A cabinet door is held open by a swinging link whose pin runs along a rail inside the door. Distances run along the door toward its hinge, from the pin's place with the door shut.

- The pin's neck is 10 mm in diameter and 3.6 mm long, between a collar above and a head below, both 16 mm.
- The pin's axis is 36 mm from the door's inner face.
- The pin travels from 0 to 442 mm and must stop dead there.
- With the door off its hinges the pin can reach -20 mm, where its head must come free.
- A catch spring is held under the rail by two 4 mm rivets, 492 and 504 mm from the datum.
- Door stiffeners begin 32 mm below the collar.
- Wind pushing the door with 150 N at its edge pulls the link with 150 × 870 / 111 = 1180 N.
- Outdoors, -45 to +40 °C; 800 a year.

The rail is an angle of S235, 3 mm thick, which leaves the pin's neck 0.6 mm of play. A 28 mm flange turns down against the door for welding and stays above the stiffeners. The other leg reaches past the pin's axis and carries the slot.

The slot is 10.4 mm wide, for easy running. Its end is the door's stop: the pin bears there with at most 1180 / (10 × 3) = 39 MPa, and 43 mm of solid metal lies between it and the first rivet hole.

At -20 mm the slot opens into a 17 mm hole that passes the 16 mm head. The pin can't reach it while the door hangs on its hinges, so the link never drops out in use.

Laser cutting makes slot, keyhole and rivet holes in one pass before the single bend. The slot is masked when the door is coated, because paint would eat into the running clearance.

The model, in FreeCAD:

```python
"""Stay rail."""

import math
import FreeCAD as App
import Part
from FreeCAD import Vector

FLANGE = 28
DOOR_T = 3
DOOR_GAP = 2
DOOR_DEPTH = 19
DOOR_OUT = DOOR_GAP + DOOR_DEPTH
HINGE_OUT = 10
DOOR_SWING = 120
DOOR_SHIFT = 20
STAY_IN, STAY_SIDE, STAY_RAIL_END = 28, 250, 70  # from the hinge's axis
STAY_L = 380
STAY_W = 24
STAY_RAIL_T = 3
STAY_RAIL_EDGE = 20
STAY_PIN_D = 10
STAY_HEAD_D = 16
STAY_PLAY = 0.2
KEEPER_RIVETS = (50, 62)
RIVET_HOLE = 4.1


def folded(door, y):
    """The section of bent sheet, across the rail at y; the inside radius is one thickness."""
    t = STAY_RAIL_T
    bend = Vector(door - 2 * t, y, -2 * t)
    diagonal = Vector(math.sqrt(0.5), 0, math.sqrt(0.5))
    a = Vector(door, y, -FLANGE)
    b = Vector(door, y, -2 * t)
    c = Vector(door - 2 * t, y, 0)
    d = Vector(-STAY_RAIL_EDGE, y, 0)
    e = Vector(-STAY_RAIL_EDGE, y, -t)
    f = Vector(door - 2 * t, y, -t)
    g = Vector(door - t, y, -2 * t)
    h = Vector(door - t, y, -FLANGE)
    edges = [
        Part.LineSegment(a, b).toShape(),
        Part.Arc(b, bend + diagonal * (2 * t), c).toShape(),
        Part.LineSegment(c, d).toShape(),
        Part.LineSegment(d, e).toShape(),
        Part.LineSegment(e, f).toShape(),
        Part.Arc(f, bend + diagonal * t, g).toShape(),
        Part.LineSegment(g, h).toShape(),
        Part.LineSegment(h, a).toShape(),
    ]
    return Part.Face(Part.Wire(edges))


def hole(diameter, y):
    return Part.makeCylinder(diameter / 2, STAY_RAIL_T + 2, Vector(0, y, -STAY_RAIL_T - 1))


def slot(width, low, high):
    """A slot along the rail, between the centres of its round ends."""
    r, z = width / 2, -STAY_RAIL_T - 1
    a, b = Vector(r, low, z), Vector(r, high, z)
    c, d = Vector(-r, high, z), Vector(-r, low, z)
    edges = [
        Part.LineSegment(a, b).toShape(),
        Part.Arc(b, Vector(0, high + r, z), c).toShape(),
        Part.LineSegment(c, d).toShape(),
        Part.Arc(d, Vector(0, low - r, z), a).toShape(),
    ]
    return Part.Face(Part.Wire(edges)).extrude(Vector(0, 0, STAY_RAIL_T + 2))


def stay_wide_open():
    """Where the link's pin stands along the rail when the door is wide open."""
    pivot = App.Rotation(Vector(0, 0, 1), -DOOR_SWING).multVec(Vector(-STAY_IN, -STAY_SIDE, 0))
    return round(pivot.y + STAY_SIDE - math.sqrt(STAY_L**2 - (pivot.x + STAY_IN) ** 2), 1)


def make_stay_rail():
    """On the door; the link's pin meets the end of the slot when the door is wide open.

    With the door shut, y = 0 is at the link's pivot and the pin stands at y = -380; y runs toward the hinge, and z = 0 is the rail's upper face.
    """
    wide_open, door, keyhole = stay_wide_open(), STAY_IN + DOOR_OUT - DOOR_T - HINGE_OUT, -STAY_L - DOOR_SHIFT
    start, end = STAY_SIDE - STAY_RAIL_END, keyhole - STAY_W
    rail = folded(door, start).extrude(Vector(0, end - start, 0))
    rail = rail.cut(slot(STAY_PIN_D + 2 * STAY_PLAY, keyhole, wide_open - STAY_PLAY))
    rail = rail.cut(hole(STAY_HEAD_D + 1, keyhole))
    for y in KEEPER_RIVETS:
        rail = rail.cut(hole(RIVET_HOLE, wide_open + y))
    return rail.removeSplitter()


result = make_stay_rail()
Part.show(result)
```
